A battery module's plus terminal has no fuse ahead of it, so it needs a touch cover that pulls off by hand. From front or sides, a 12.5 mm finger must not reach live metal.

Datum: the M8 stud's axis and its nut's seat plane.

- Nut: 13 mm across flats, 6.8 high. The stud's tip is 8.7 in front of the plane.
- Live strap: 38 wide, from 13 above the stud to 69.35 below. Its lower end lies 28.8 behind the plane.
- A bar 25 wide leaves upward, insulated from 14 above the stud.
- Steel lies 30.8 behind the plane. Screw heads on it, 19 either side of the stud, reach to 24.2 behind.
- A bare nickel tab, 6 wide and 0.3 thick, is clamped to the strap's lower end and is as live as the strap. It rises beside it, 22.2 from the centre line, to 3.9 behind the plane, and there turns away to a circuit board.
- Free depth in front: 12 at the nut, 6 elsewhere.

0 to 40 °C. 2,000 a year, plus as many for the minus terminal.

The cover has to hold without fasteners and come off by hand, so I press it in silicone and let it grip the nut. Its dome has a 14 mm bore, and the nut measures 15 mm over its corners. The dome clears the stud's tip by 0.5 mm.

The skirt is 39 mm wide inside, 0.5 mm off each edge of the strap. With walls of 1.6 mm it passes the metal tab by 1.1 mm. But that tab is live and stands outside the skirt, where a finger can touch it, so the hood alone does not meet the brief there. A wider skirt can't take the tab in, because the circuit board's edge is only 1 mm beyond it.

So I ask the tab's designer to insulate it, at the minus terminal too. It needs a heat-shrink sleeve about 40 mm long, from the strap's edge to the narrow leg that is soldered into the board; with a wall of 0.3 mm it still leaves 0.8 mm to the skirt. The leg and its solder joint can't take a sleeve, so they get a dab of neutral-cure silicone after soldering. With both, the tab has no bare metal left within a finger's reach. The model still lacks them, and until the tab has both, the terminal does not meet the brief.

The skirt reaches 23 mm back and so stops 1.2 mm short of the screw heads. That leaves 7.8 mm to the steel and 5.8 mm to the strap's lower end, both too narrow for a 12.5 mm finger.

The top is open for the bar. It ends 14.5 mm above the stud, so it just laps the bar's insulation. The lower end is closed, 0.5 mm beyond the strap.

CAD program (build123d, mm):

```python
"""Plus hood. Over a module's post, terminal link and end pole, which no fuse guards."""

from math import cos, radians
from build123d import *

UP = (0, 0, 1)
MEDIUM = 2.28
THICK = 3.04
HEXAGON = {3: (5.5, 2, 2.4), 4: (7, 2.8, 3.2), 6: (10, 4, 5.2), 8: (13, 5.3, 6.8)}  # across flats, head, nut
WASHER = {3: (3.2, 7, 0.5), 4: (4.3, 9, 0.8), 6: (6.4, 12, 1.6), 8: (8.4, 16, 1.6)}  # bore, outside, thickness
CONICAL = {6: (6.1, 12, 1.2), 8: (8.2, 16, 1.4)}  # contact washers, NF E 25-511 Z
WASHER_T = WASHER[8][2]
CONICAL_T = CONICAL[8][2]
STIFFENER_TOP = 105
CELL_T = 71.7
CELLS = 8  # in each of two modules
SEPARATOR_T = 0.5
PAD_FITTED = 1.5
CELL_PITCH = CELL_T + SEPARATOR_T + PAD_FITTED
END_FLANGE = 27
STACK_Z = STIFFENER_TOP + END_FLANGE
CELL_Z = [STACK_Z + SEPARATOR_T + CELL_T / 2 + k * CELL_PITCH for k in range(CELLS)]
STACK_TOP = CELL_Z[-1] + CELL_T / 2 + SEPARATOR_T
POST_Z = STACK_TOP + 20
LINK_W = 38
LINK_END = 13
BAR_W = 25
STUD_L = 17
BARE_END = 14
HOOD_T = 1.6
HOOD_SKIRT = 23
HOOD_GAP = 0.5
HOOD_GRIP = 0.5


def at_x(x):
    """Sketch plane in y and z."""
    return Plane.YZ.offset(x)


def at_z(z):
    return Plane.XY.offset(z)


def outline(plane, points):
    """A polygon; a third number rounds that corner."""
    with BuildSketch(plane) as sketch:
        Polygon(*[p[:2] for p in points], align=None)
        for point in points:
            if len(point) == 3:
                fillet(sketch.vertices().sort_by_distance(point[:2])[0], point[2])
    return sketch.sketch


def patch(plane, us, vs, radius=0):
    """A rectangle between two pairs of limits."""
    rounding = (radius,) if radius else ()
    return outline(plane, [(us[i], vs[j], *rounding) for i, j in ((0, 0), (1, 0), (1, 1), (0, 1))])


def hood(xs, ys, zs, tip, nuts=(0,), open_end=False):
    """Soft cover round the room xs, ys, zs, open toward +y for the bar, and with open_end toward +x too. A dome grips the corners of each nut."""
    grip = HEXAGON[8][0] / 2 / cos(radians(30)) - HOOD_GRIP
    left, right, chin = xs[0] - HOOD_T, xs[1] + HOOD_T, ys[0] - HOOD_T
    dome = [(0, 0), (grip + HOOD_T, 0), (grip + HOOD_T, tip + HOOD_T, 1 + HOOD_T), (0, tip + HOOD_T)]
    bore = [(0, 0), (grip + HOOD_GRIP + 0.2, 0), (grip, 1), (grip, tip, 1), (0, tip)]
    with BuildPart() as cover:
        extrude(outline(at_z(zs[0]), [(left, ys[1]), (left, chin, 1 + HOOD_T), (right, chin, 1 + HOOD_T), (right, ys[1])]), zs[1] - zs[0] + HOOD_T)
        fillet(cover.edges().group_by(Axis.Z)[-1].sort_by(Axis.Y)[:-1], HOOD_T)
        extrude(patch(at_z(zs[0]), (xs[0], xs[1] + BAR_W * open_end), (ys[0], ys[1] + BAR_W), 1), zs[1] - zs[0], mode=Mode.SUBTRACT)
        if open_end:
            split(bisect_by=at_x(xs[1] - 1), keep=Keep.BOTTOM)
        for x in nuts:
            section, axis = Plane.XZ.shift_origin((x, 0, 0)), Axis((x, 0, 0), UP)
            revolve(outline(section, dome), axis)
            revolve(outline(section, bore), axis, mode=Mode.SUBTRACT)
    return cover.part


# The live tab beside the skirt is still bare; the sleeve that it needs will lie 0.8 away
half, chin = LINK_W / 2 + HOOD_GAP, CELL_Z[-1] - LINK_END - POST_Z - HOOD_GAP

result = hood((-half, half), (chin, BARE_END + HOOD_GAP), (-HOOD_SKIRT, 0), STUD_L - MEDIUM - THICK - WASHER_T - CONICAL_T + HOOD_GAP)
```
